Used reagent strips, 5 x 120 mm and wet with urine, drop into a bin standing loose in a drawer. Staff lift it out, empty it and wash it. Datum: drawer floor for heights; x from the unit's middle, y from its front wall.

- Hold 200 strips in a loose tangle, at least 1.5 litres.
- Strips fall flat, lying from y = 45 to 165, just left of x = -116.
- Drawer: inside width 149 mm centred on y = 98.5, between sides up to 38 high, with fixed lips 141 mm apart just above them; inside length from x = -322.5 to -42.
- The drawer slides out 222 mm to the left, through an opening in the cabinet's side at x = -322.5, which is 157 mm wide and ends at height 90.
- Leave 10 mm behind the drawer's front for fingers in its grip, which spans y = 51 to 135.
- Easy to lift out; no corners that trap dirt.
- Disinfectant and hot water. Make 300 a year.

An open tub with a rim is a natural thermoforming. I form 3 mm polypropylene sheet over a raised tool. The draw stretches it to about 2.3 times its area, which leaves 1.3 mm on average for the 1.2 mm drawn. PP takes the washing and the knocks.

The tub is 74 mm high, 16 mm under the opening's edge. Without its tabs the rim measures 208 x 153 mm, from x = -310 to -102, which leaves at least 12 mm for fingers at the drawer's front. With the drawer drawn out, the rim's other end stands 1.5 mm clear of the cabinet's side. Walls lean 4 degrees to release from the tool, and up to the height of the lips the body is at most about 138 mm wide. Inside it holds about 1.8 litres.

The mouth spans y = 28 to 169, so a falling strip clears the rear edge by about 4 mm. Upright corners of 16 mm and a 10 mm radius round the floor wipe clean. The 5 mm rim stands above the drawer's sides and gives a grip.

Two tabs on the rim, 12 mm long and 20 mm wide, hold the bin off the drawer's front, so that its mouth always reaches x = -109. Without them it could be pushed hard against the front: the mouth would end near x = -121, wet strips would fall into the drawer and the grip would have no room for fingers. The tabs stand at the corners, 3 mm clear of the grip even with the bin 6 mm aside. They only work at the drawer's front, so each is hot-stamped FRONT. Nothing keeps the bin from sliding the other way; its mouth still catches the strips there, but staff must pull it forward before they lift it out.

Sideways the bin can stand 6 mm off the middle, but the opening leaves its rim only 2 mm a side, and square corners would catch there as the drawer shuts. The two corners that go in first are rounded to 20 mm, so that they lead the bin in.

The part in build123d (millimetres):

```python
"""Waste bin. The origin is under its middle, on the drawer's floor, at the brief's x = -206 and y = 98.5."""

import math
from build123d import *

DRAWER_IN = (22, 175)
BIN_X, BIN_H, BIN_T = (-310, -102), 74, 1.2


def top_plane(z):
    return Plane.XY.offset(z)


def outline(points, radius=0):
    """A polygon, its corners rounded by their third number or by radius."""
    with BuildSketch() as shape:
        with BuildLine():
            Polyline(*[p[:2] for p in points], close=True)
        make_face()
        for p in points:
            if r := p[2] if len(p) > 2 else radius:
                fillet(shape.vertices().sort_by_distance((p[0], p[1], 0))[0], r)
    face = shape.sketch.face()
    return face if face.normal_at().Z > 0 else -face


def panel(xs, ys, radius=0):
    return outline(corners(xs, ys), radius)


def slab(face, plane, amount, mode=Mode.ADD, taper=0):
    """Extrudes a sketch from a plane into the part that is being built."""
    extrude(plane * face, amount=abs(amount), dir=plane.z_dir * math.copysign(1, amount), mode=mode, taper=taper)


def corners(xs, ys):
    return [(xs[0], ys[0]), (xs[1], ys[0]), (xs[1], ys[1]), (xs[0], ys[1])]


def about(middle, width):
    return middle - width / 2, middle + width / 2


BIN_DRAFT, BIN_RIM, BIN_RIM_T, BIN_R = 4, 5, 1, 16
BIN_TAB, BIN_LEAD = (12, 20, 3), 20  # the tabs' length, width and corner radius; radius of the rim's corners that go in first


def bin_rim():
    """Its tabs, stamped FRONT, keep the bin off the drawer's front at -x; its round corners lead it through the opening."""
    (a, b), (c, d) = about(0, BIN_X[1] - BIN_X[0]), about(0, DRAWER_IN[1] - DRAWER_IN[0])
    length, width, r = BIN_TAB
    return outline([(b, c, BIN_LEAD), (b, d, BIN_LEAD), (a - length, d, r), (a - length, d - width, r), (a, d - width, r),
                    (a, c + width, r), (a - length, c + width, r), (a - length, c, r)])


def bin_body(inset):
    """The bin's outside, or with an inset its inside; open end up."""
    lean = BIN_H * math.tan(math.radians(BIN_DRAFT))
    half = [(b - a) / 2 - BIN_RIM - lean - inset for a, b in (BIN_X, DRAWER_IN)]
    with BuildPart() as tub:
        slab(panel((-half[0], half[0]), (-half[1], half[1]), BIN_R - inset), top_plane(inset), BIN_H - inset, taper=-BIN_DRAFT)
        fillet(tub.edges().group_by(Axis.Z)[0], 10 - inset)
    return tub.part


with BuildPart() as tub:
    add(bin_body(0))
    slab(bin_rim(), top_plane(BIN_H), -BIN_RIM_T)
    add(bin_body(BIN_T), mode=Mode.SUBTRACT)

result = tub.part
```
